Eight infrared burners go into each oven, 1,200 a year. This part is the body behind the ceramic tiles, where gas and air spread out before burning. Take the plane of the tiles' felt seat as datum.

- Five tiles, 160 x 68 x 13 mm, stand in a row at 162 mm pitch. The felt round them makes the row 812 x 72 mm.
- Clamps above and below the tiles are held by 2.9 mm tapping screws, 45 mm from the centre line and opposite each tile's middle.
- A mixing tube 36 mm in diameter reaches 84 mm in from one end, its axis 26 mm behind the datum.
- A perforated baffle 54 mm high stands inside.
- Separate plates close both ends.

The burner slides through a window 107 mm high that reaches 55 mm behind the datum. The body must not leak mixture and runs at 250 °C.

A leak here would burn outside the tiles, so I want as few seams as possible. One sheet folded to a hat section gives back, top, bottom and both tile seats without a long joint. Only the ends need gas-tight welds.

I use 1.21 mm 304, laser-cut and folded, which stands 250 °C bare. The last bend needs a gooseneck punch to clear the deep channel.

The channel is 54 mm high inside, so the 68 mm tiles reach 7 mm past its mouth at top and bottom. The rounding of the bend takes 2.4 mm of that, which leaves 4.6 mm of flat seat under the felt. It is 50 mm deep overall. The mixing tube reaches 44 mm behind the seat and clears the back by almost 5 mm.

The flanges run out to 52 mm each side of the centre line. That leaves room outside the felt for ten 2.3 mm pilot holes, and the 104 mm total still passes the window. The length is 812 mm, the same as the row of tiles.

The model, in FreeCAD:

```python
"""Burner box."""

import FreeCAD as App
import Part
from FreeCAD import Vector

THIN = 0.91
LIGHT = 1.21
FINE_PILOT = 2.3
TILE_L = 160
TILES = 5
PACKING = 2
TILE_PITCH = TILE_L + PACKING
BOX_H, BOX_D, BOX_FLANGE = 54, 50, 52  # the height is the inner one
BOX_L = TILES * TILE_PITCH + PACKING
TILE_X = [(k - TILES // 2) * TILE_PITCH for k in range(TILES)]
RETAINER_SCREW_Z = 45


def bends(part, places, radius):
    """Round the long edges at these (y, |z|) places."""
    def chosen(edge):
        c = edge.CenterOfMass
        return abs(c.x) < 0.01 and any(
            abs(c.y - y) < 0.01 and abs(abs(c.z) - z) < 0.01 for y, z in places
        )

    return part.makeFillet(radius, [edge for edge in part.Edges if chosen(edge)])


h, back = BOX_H / 2, BOX_D - LIGHT
outer_h = h + LIGHT

profile = [
    (0, BOX_FLANGE), (0, h), (back, h), (back, -h), (0, -h), (0, -BOX_FLANGE),
    (LIGHT, -BOX_FLANGE), (LIGHT, -outer_h), (BOX_D, -outer_h),
    (BOX_D, outer_h), (LIGHT, outer_h), (LIGHT, BOX_FLANGE),
]
outline = Part.makePolygon([Vector(-BOX_L / 2, y, z) for y, z in profile + profile[:1]])
part = Part.Face(outline).extrude(Vector(BOX_L, 0, 0))
# the inside radius is the sheet thickness
part = bends(part, [(back, h), (LIGHT, outer_h)], LIGHT)
part = bends(part, [(0, h), (BOX_D, outer_h)], 2 * LIGHT)

screw_holes = [
    Part.makeCylinder(
        FINE_PILOT / 2, 4 * THIN, Vector(x, -2 * THIN, s * RETAINER_SCREW_Z), Vector(0, 1, 0)
    )
    for x in TILE_X for s in (-1, 1)
]

result = part.cut(screw_holes)
Part.show(result)
```
